Three small status lights on a safety switch must be readable from outside while rain stays out. This part brings their light from the circuit board to the housing's face.

Measure from the middle window's centre, at the underside of the face.

- The face is 2.5 mm thick. Its openings are a round one 5.4 mm across and, with their centroids 8 mm to each side, two triangles that point outward, 4.7 wide and 4.2 long over their rounded corners.
- A groove 1 mm wide and 0.2 deep in the underside follows a rounded rectangle of 24.6 × 8.2 mm round the openings, with corners of 1.5 mm radius, all measured along the groove's middle.
- The board lies 6.5 mm below the face, with one light source under each window. Keep 1.6 mm above the board free for them.
- Each window should show its own light.
- IP55, outdoor use; 40,000 a year.

One moulding for all three windows needs one joint instead of three. It is smoked polycarbonate from a polished tool, so that light passes and the windows look dark when off.

The windows fill the 2.5 mm face and end flush, slightly smaller than their openings: at the flange the dot is 5.2 mm across, the triangles 4.4 by 3.9. A common flange 1.5 mm thick measures 27.6 × 11.2 mm. On it a ridge 0.7 mm wide and 0.5 high melts into the groove during ultrasonic welding and closes the joint all round.

From the flange, three separate round legs, 3 mm across at the root, reach down 3.4 mm. They end 1.6 mm above the board, over their own light sources, which favours each window's own light. The flange still joins them, so some light may stray between windows. The legs taper for release from the mould. The windows and the flange's rim have 0.5° of draft too, narrowing toward the face: straight sides would scrape along the polished steel as they leave it. This takes at most 0.02 mm off each side.

The model, in FreeCAD:

```python
"""Light guide. The origin lies 23.5 mm below the underside of the face, under the middle window's centre; +Z points out through the face."""

import math

import FreeCAD as App
import Part
from FreeCAD import Vector

FACE = 26
WALL = 2.5
DRAFT = 0.5
ROOF = FACE - WALL
LENS_Z, WELD_LAND = ROOF - 1.5, 3  # underside of the flange, and its land round the windows
WELD_RIDGE = (0.7, 0.1, 0.5)
STATUS_PITCH = 8
DOT_D = 5.2
ARROW_W = 4.8
ARROW_L = 4.2
BOARD_TOP = 17
LIGHT_Z = BOARD_TOP + 1.6  # the legs end over the light sources


def inset(height, taper):
    """How far a wall with the given draft leans in over its height."""
    return height * math.tan(math.radians(taper))


def outline(centres, r, z):
    """Convex outline with corners of radius r about the centres, listed counterclockwise."""
    points = [Vector(x, y, z) for x, y in centres]
    normals = [
        (b - a).cross(Vector(0, 0, 1)).normalize()
        for a, b in zip(points, points[1:] + points[:1])
    ]
    edges = []
    for i, centre in enumerate(points):
        before, after = normals[i - 1], normals[i]
        middle = (before + after).normalize()
        start, end = centre + before * r, centre + after * r
        following = points[(i + 1) % len(points)] + after * r
        edges.append(Part.Arc(start, centre + middle * r, end).toShape())
        edges.append(Part.LineSegment(end, following).toShape())
    return Part.Wire(edges)


def drafted(centres, r, z, height, taper):
    """Solid on a rounded outline, which narrows upward by the taper."""
    bottom = outline(centres, r, z)
    top = outline(centres, r - inset(height, taper), z + height)
    return Part.makeLoft([bottom, top], True, True)


def posts(points, d, z0, z1, taper):
    """Round posts, d across at z0, that narrow down toward z1."""
    height = z0 - z1
    return [
        Part.makeCone(d / 2, d / 2 - inset(height, taper), height, Vector(x, y, z0), Vector(0, 0, -1))
        for x, y in points
    ]


def status_windows():
    """The three windows, which narrow toward the face for release from the mould."""
    dot = Part.makeCone(DOT_D / 2, DOT_D / 2 - inset(WALL, DRAFT), WALL, Vector(0, 0, ROOF))
    tip = STATUS_PITCH + ARROW_L * 2 / 3
    r = 0.3  # rounds the corners
    front = tip - r / math.sin(math.atan(ARROW_W / 2 / ARROW_L))
    back = tip - ARROW_L + r
    half = (front - back) * ARROW_W / 2 / ARROW_L
    arrow = drafted([(front, 0), (back, half), (back, -half)], r, ROOF, WALL, DRAFT)
    return [dot, arrow, arrow.mirror(Vector(0, 0, 0), Vector(1, 0, 0))]


def guide_flange(z, land, height, taper):
    """The flange, with a land of the given width around the windows."""
    x, y = STATUS_PITCH + ARROW_L * 2 / 3, DOT_D / 2
    return drafted([(-x, -y), (x, -y), (x, y), (-x, y)], land, z, height, taper)


def weld_seam(base, top, height):
    """Down the middle of a flange's land: the energy director of the ultrasonic weld."""
    slope = math.degrees(math.atan((base - top) / 2 / height))
    outer = guide_flange(ROOF, WELD_LAND / 2 + base / 2, height, slope)
    inner = guide_flange(ROOF, WELD_LAND / 2 - base / 2, height, -slope)
    return outer.cut(inner)


guide = guide_flange(LENS_Z, WELD_LAND, ROOF - LENS_Z, DRAFT)  # flange
guide = guide.fuse(weld_seam(*WELD_RIDGE))
guide = guide.multiFuse(
    status_windows()
    + posts([(k * STATUS_PITCH, 0) for k in (-1, 0, 1)], 3, LENS_Z, LIGHT_Z, taper=2 * DRAFT)
)

result = guide.removeSplitter()
Part.show(result)
```
